Each slot of a servo motor's steel core needs insulation between copper and iron. Sizes are from the shaft axis.

- Slot: round bottom of 3.51 mm radius, centred at 69 mm; straight flanks closing toward the bore at 5° each; tooth tips begin at 53.7 mm
- Core length: 135 mm; the coils start to bend 3.5 mm beyond each end, and the liner must stop before that
- Contents: 40 enamelled wires of 1.12 mm, pushed in by hand
- A separate wedge closes the mouth, its legs lying inside the liner
- Supply: 400 V drive with a 560 V bus
- Winding temperature: up to 140 °C, where the motor is switched off
- Varnish dip after winding
- 14,400 a year

Copper must not meet iron anywhere along the slot or at its sharp ends. A single strip folded to a U covers bottom and flanks without a seam. Its 15 mm legs reach the tooth tips, where the wedge laps them.

I choose class F laminate, PET film faced with aramid paper: the film insulates, the paper takes the varnish, and 155 °C leaves 15 K over the switch-off point. At 0.25 mm thick it uses about 10 mm² of the slot.

The strip is 141 mm long, so 3 mm stands out at each end and keeps the wires off the core's edge before they bend. Blanks about 41 mm wide are die cut and folded hot, so that the U keeps its shape while the wires go in. The bend follows the slot's round bottom, which leaves no air pocket behind it.

CAD program (CadQuery, mm):

```python
"""Slot liner.

The origin is the centre of the slot's round bottom, 69 mm from the shaft axis, at one end of the liner.
X points away from the shaft, and Z runs along the slot.
"""

from math import cos, radians, sin
import cadquery as cq

SHEET_T, SHEETS = 0.5, 270
STACK_L = SHEET_T * SHEETS
SLOTS = 36
SLOT_PITCH = 360 / SLOTS
FIRST_SLOT = SLOT_PITCH / 2
TOOTH_W = 5
SLOT_CENTRE = 69
SLOT_R = SLOT_CENTRE * sin(radians(FIRST_SLOT)) - TOOTH_W / 2
LINER_T, LINER_PROUD = 0.25, 3
LINER_L, LINER_R, LINER_LEG = STACK_L + 2 * LINER_PROUD, SLOT_R - LINER_T, 15  # the legs reach the tooth tips


def polar(r, angle):
    return r * cos(radians(angle)), r * sin(radians(angle))


def folded(inner, t, leg, way):
    """A strip folded to a U whose legs lie along a slot's flanks; its bend points toward way on X."""
    outer = inner + t
    run, rise = polar(way * leg, FIRST_SLOT)
    ox, oy = polar(outer, 90 + FIRST_SLOT)
    ix, iy = polar(inner, 90 + FIRST_SLOT)
    return (
        cq.Workplane("XY")
        .moveTo(ox - run, oy - rise)
        .lineTo(ox, oy)
        .threePointArc((way * outer, 0), (ox, -oy))
        .lineTo(ox - run, rise - oy)
        .lineTo(ix - run, rise - iy)
        .lineTo(ix, -iy)
        .threePointArc((way * inner, 0), (ix, iy))
        .lineTo(ix - run, iy - rise)
        .close()
        .extrude(LINER_L)
    )


def make_slot_liner():
    return folded(LINER_R, LINER_T, LINER_LEG, 1)


result = make_slot_liner()
```
